This closes the right side of a hopping toy's gearbox (100,000 a year), carries the drive's outer ends and stops the hind legs. Positions in mm are from the crank axis, x forward, y up, with heights outward from the case joint: a 5.8 crank hub at 0, 0; a 7 hip hub at -11.0, -11.0; a turning 2 mm clutch spindle at -12.3, 2.2 and a fixed 2 mm gear pin at -22.7, -2.7, both ending at height 10, with the pin's gear, 18.8 across, up to 5.2 and the spindle's, as wide, up to 1.2; and the motor's boss, 6.1 across and 1.6 high, at -32.6, -8.1 on the joint, with a 5.8 pinion and a shaft that ends at height 9. The case has four 4.6 mm bosses, 1 mm proud of the joint, for 2.3 x 8 tapping screws: at 13.1, 8.2; at 2.7, 15.3; at -14.8, 16.5; and at -39.9, 5.2. Outside, the crank turns from height 9.6, the body has 3.15 holes at 13.7, -6.0 (height 9.4) and -25.0, 4.5 (height 15.7), and a hip lever at heights 11.8 to 15.3 kicks against an 8 mm soft sleeve round the second hole's axis and needs a 6 mm stop at -31.1, -16.7 for 137 N.

One ABS moulding holds every bearing on this side, so the mould fixes the centres and nobody sets them. It is a tub with a 1.2 mm wall and a 1.5 mm floor, whose outside at 9.3 mm leaves the crank 0.3 mm. Four lugs screw it to the case.

The shafts run in plain holes of 6.0, 7.1 and 2.1 mm. The gear pin sits in a closer 2.06 mm hole, in a boss that comes down to 0.2 mm above the gear and keeps it in place.

A collar reaches down to the motor and holds it in the case. Its 6.15 mm seat has no draft, because the first gear pair depends on it, and its side is cut away for the first gear.

Outside stand two posts: one takes the soft sleeve and ends in a locating peg, the other is the hard stop. At 137 N, 4.3 mm up, the stop bends at about 27 MPa. Both are cored from inside, so the floor doesn't sink round them.

The part in CadQuery (millimetres):

```python
"""Gearbox cover. x is forward, y up and z outward; the crank axis lies at x -39.04, y 52.46, and the case joint at z 4."""

import math
import cadquery as cq

WALL = 1.6
DRAFT = 1
NOTCH_DRAFT = 3
GAP = 0.1  # at seams
HIP = (-50, 41.5)
SCREW_HOLE = 2.5
BOSS = 4.6
SEAT, SPIGOT = 2.5, 1.0  # the floor of a well, and how far the boss enters it
PEG, PEG_BOSS = 2, 4
PIN_BORE = 2.1
PIN_SEAT = 2.06
GEAR_PIN_L = 20
GEAR_PIN_Z = -6
MODULE = 0.5
STAGES = ((9, 36), (10, 36), (10, 40))
TRAIN_WAYS = (209, 205, 170)  # from each wheel to its pinion, degrees
CRANK_OFFSET = (15.5, 45)
JOURNAL = 6
HUB_DRAFT = 0.6
AXLE_BORE = 7.2
LEVER_HUB = 8.4
BOX_SPLIT, BOX_COVER, BOX_WALL, BOX_FLOOR = 4, 13.3, 1.2, 1.5
BOX_LUG = 6.4
BOX_MOUNTS = ((-25.3, 46.5), (-64, 57))
BOX_PEG = (3, 4)
BOX_POST = 5.4
BOX_ROUNDS, MOTOR_CORNER = (3.4, 12.2, 11, 5), (6, 3.5, 5.9)  # the outline: round the front peg, the output gear, the other gears, the hip shaft, and the motor
MOTOR_BOSS = (6.1, 1.6)
FIRST_Z = 9.2
RUN = 0.2
HOP = (-9, 21)
HIP_STOP = 22.5
STOP_Z, STOP_T, STOP_TIP, STOP_POST, BUFFER_D = 15.8, 3.5, 2.2, 6, 8  # the stop lever swings between a buffer and a post, which take a child's force off the crankshaft


def polar(at, length, angle):
    return (at[0] + length * math.cos(math.radians(angle)), at[1] + length * math.sin(math.radians(angle)))


def bearing(a, b):
    return math.degrees(math.atan2(b[1] - a[1], b[0] - a[0]))


def beside_stop(d):
    """The angle at the hip between the stop lever and a post that its flank touches."""
    return math.degrees(math.asin((d + LEVER_HUB) / 2 / STOP_R) - math.asin((LEVER_HUB / 2 - STOP_TIP) / STOP_R))


CENTRES = [MODULE * sum(stage) / 2 for stage in STAGES]
CRANK_AT = polar(HIP, *CRANK_OFFSET)
CLUTCH_AT = polar(CRANK_AT, CENTRES[2], TRAIN_WAYS[2])
FIRST_AT = polar(CLUTCH_AT, CENTRES[1], TRAIN_WAYS[1])
MOTOR_AT = polar(FIRST_AT, CENTRES[0], TRAIN_WAYS[0])
BOX_LUGS = ((CRANK_AT, 15.5, 32), (CRANK_AT, 15.5, 80), (CLUTCH_AT, 14.5, 100), (MOTOR_AT, 15.2, TRAIN_WAYS[0] - 90))
BOX_SCREWS = [polar(*lug) for lug in BOX_LUGS]
STOP_R, BUFFER_Z = math.dist(HIP, BOX_MOUNTS[1]), STOP_Z + STOP_T + 0.3
STOP_ANGLE = bearing(HIP, BOX_MOUNTS[1]) + beside_stop(BUFFER_D) - HOP[0]
STOP_AT = polar(HIP, STOP_R, STOP_ANGLE + HIP_STOP + beside_stop(STOP_POST))
BOX_FACES = (BOX_COVER, BUFFER_Z)  # where the mounts meet the right body half


def pins(points, d, z0, z1):
    return cq.Workplane("XY", origin=(0, 0, z0)).pushPoints(points).circle(d / 2).extrude(z1 - z0)


def post(at, d, z0, z1, draft=DRAFT):
    """A round boss or core, d across at z0 and growing toward z1."""
    height = abs(z1 - z0)
    end = d / 2 + height * math.tan(math.radians(draft))
    return cq.Workplane(obj=cq.Solid.makeCone(d / 2, end, height, cq.Vector(*at, z0), cq.Vector(0, 0, z1 - z0)))


def lead_in(at, d, z, way, size=0.3):
    """The chamfer at the mouth of a hole that goes on from z that way."""
    return post(at, d + 2 * size, z, z + 2 * size * way, -45)


def peg(at, d, z0, length, draft=0):
    """A pin from z0 with a chamfered end."""
    end = d / 2 - length * math.tan(math.radians(draft))
    return (
        cq.Workplane("XZ", origin=(*at, z0))
        .polyline([(0, 0), (d / 2, 0), (end, length - 0.3), (end - 0.3, length), (0, length)])
        .close()
        .revolve(360, (0, 0, 0), (0, 1, 0))
    )


def band(rounds, grow=0):
    """The outline round circles (centre, radius) that follow each other anticlockwise."""
    normals = [bearing(a, b) - math.degrees(math.acos((r - s) / math.dist(a, b))) for (a, r), (b, s) in zip(rounds, rounds[1:] + rounds[:1])]
    last, s = rounds[-1]
    outline = cq.Workplane("XY", origin=(0, 0, BOX_SPLIT)).moveTo(*polar(last, s + grow, normals[-1]))
    for k, (at, r) in enumerate(rounds):
        way, turn = normals[k - 1], (normals[k] - normals[k - 1]) % 360
        outline = outline.lineTo(*polar(at, r + grow, way)).threePointArc(
            polar(at, r + grow, way + turn / 2), polar(at, r + grow, way + turn)
        )
    return outline.close()


def box_outline(grow):
    """A band round the gears and the motor."""
    (nose, big, small, hip), (x, y, corner) = BOX_ROUNDS, MOTOR_CORNER
    motor = [(polar(polar(MOTOR_AT, u, TRAIN_WAYS[0] - 90), v, TRAIN_WAYS[0]), corner) for u, v in ((x, -y), (x, y), (-x, y))]
    return band([(BOX_MOUNTS[0], nose), (CRANK_AT, big), (CLUTCH_AT, small), *motor, (HIP, hip)], grow)


def lug_web(centre, far, way, thick=4):
    """It ties a screw's lug to the wall."""
    foot = thick + 2 * SEAT * math.tan(math.radians(DRAFT))
    return (
        cq.Workplane("XY", origin=(*polar(centre, far - thick / 2, way), BOX_SPLIT))
        .transformed(rotate=(0, 0, way))
        .rect(foot, foot)
        .extrude(SEAT, taper=DRAFT)
    )


floor, pin_end, seat = BOX_COVER - BOX_FLOOR, GEAR_PIN_Z + GEAR_PIN_L + GAP, BOX_SPLIT + MOTOR_BOSS[1]

# holds the motor down and centres its boss in a seat without draft
keeper = post(MOTOR_AT, MOTOR_BOSS[0] + 3.2, BOX_SPLIT + GAP, floor).cut(
    post(FIRST_AT, MODULE * STAGES[0][1] + 1.6, floor, BOX_SPLIT)
)

cover = (
    box_outline(0)
    .extrude(BOX_COVER - BOX_SPLIT, taper=DRAFT)
    .cut(box_outline(-BOX_WALL).extrude(floor - BOX_SPLIT, taper=DRAFT))
    .union(keeper)
    .union(pins([FIRST_AT], PEG_BOSS, FIRST_Z + RUN, floor))
    .union(pins(BOX_SCREWS, BOX_LUG, BOX_SPLIT, BOX_SPLIT + SEAT))
)
for lug in BOX_LUGS:
    cover = cover.union(lug_web(*lug))

for at, d in ((BOX_MOUNTS[1], BOX_POST - 0.4), (STOP_AT, STOP_POST - 0.05)):
    cover = cover.union(post(at, d, BUFFER_Z, BOX_COVER, HUB_DRAFT))
for at, face in zip(BOX_MOUNTS, BOX_FACES):
    cover = cover.union(peg(at, BOX_PEG[0], face, BOX_PEG[1], HUB_DRAFT))
cover = cover.union(pins([FIRST_AT, CLUTCH_AT], PEG_BOSS, BOX_COVER, pin_end + 1))

for at, d in ((BOX_MOUNTS[1], PEG), (STOP_AT, PEG + 0.4)):
    cover = cover.cut(post(at, d, floor, BUFFER_Z - WALL, -DRAFT))

cover = cover.cut(pins(BOX_SCREWS, SCREW_HOLE, BOX_SPLIT, BOX_SPLIT + SEAT + 1)).cut(
    pins(BOX_SCREWS, BOSS + 0.15, BOX_SPLIT - 1, BOX_SPLIT + SPIGOT)
)

for at, d, z in ((FIRST_AT, PIN_SEAT, FIRST_Z + RUN), (CLUTCH_AT, PIN_BORE, floor)):
    cover = cover.cut(pins([at], d, z, pin_end)).cut(lead_in(at, d, z, 1))
for at, d in ((CRANK_AT, JOURNAL), (HIP, AXLE_BORE - GAP)):
    cover = cover.cut(pins([at], d, floor, 15)).cut(lead_in(at, d, BOX_COVER, -1))

# the seat of the motor's boss, and the room for its pinion above
cover = (
    cover.cut(pins([MOTOR_AT], MOTOR_BOSS[0] + 0.05, BOX_SPLIT, seat))
    .cut(lead_in(MOTOR_AT, MOTOR_BOSS[0] + 0.05, BOX_SPLIT + GAP, 1))
    .cut(post(MOTOR_AT, MOTOR_BOSS[0] + 0.6, seat, BOX_COVER + 1, NOTCH_DRAFT))
)

result = cover
```
